- Seals a rigid plastic cover to a flat aluminium plate, over circuit boards in a vented, damp hull.
- Datum: centre of the cover's outline.
- Cover rim: 99 x 232 mm outside, corner radius 5, wall 2.5. Standoffs hold it 2 mm above the plate.
- Obstacles on the plate outside the rim: standoffs 4.2 mm across at x ±55, y 0 and ±78; nuts 7.9 mm across at x -55.5, y ±41.
- Inside the rim: nuts 8.7 mm across at x 40.5, y ±100.
- The plate ends at y ±118.5.
- The cover comes off for repairs, and the seal should stay on the plate.
- 50 a year.

The gap is fixed at 2 mm, so thickness decides how hard the seal presses. I take 3 mm closed-cell foam, which is squeezed by a third. It doesn't soak up condensation, and it is soft enough for a cover held by only six screws.

The rim is just 2.5 mm wide, and a strip of the same width would miss it with the slightest error in gluing. The ring is therefore 5 mm wide, with 1.5 mm outside the rim and 1 mm inside. That makes it 102 x 235 mm outside and 92 x 225 inside.

It can't grow much further. The nuts outside are 0.5 mm away and those inside 1.1 mm. The plate's edge is 1 mm away.

A laser cuts it from sheet as one closed ring, so there is no joint to leak and no cutting die to pay for. It is glued to the plate.

The part in CadQuery (millimetres):

```python
"""Cover gasket. The centre of the cover's outline lies at x = -185.5, y = 0; z = 0 is the plate's face."""

import cadquery as cq

COVER_X, COVER_Y, COVER_WALL, COVER_R = (-235, -136), 116, 2.5, 5  # the sealed cover of the three boards
GASKET_T = 3


def cover_plan(inset):
    """The cover's outline, drawn in by inset and centred on the origin."""
    return (
        cq.Sketch()
        .rect(COVER_X[1] - COVER_X[0] - 2 * inset, 2 * (COVER_Y - inset))
        .vertices()
        .fillet(COVER_R - inset)
    )


def make_cover_gasket():
    plane = cq.Workplane("XY", origin=(sum(COVER_X) / 2, 0, 0))
    opening = plane.placeSketch(cover_plan(COVER_WALL + 1)).extrude(GASKET_T)
    return plane.placeSketch(cover_plan(-1.5)).extrude(GASKET_T).cut(opening)


result = make_cover_gasket()
```
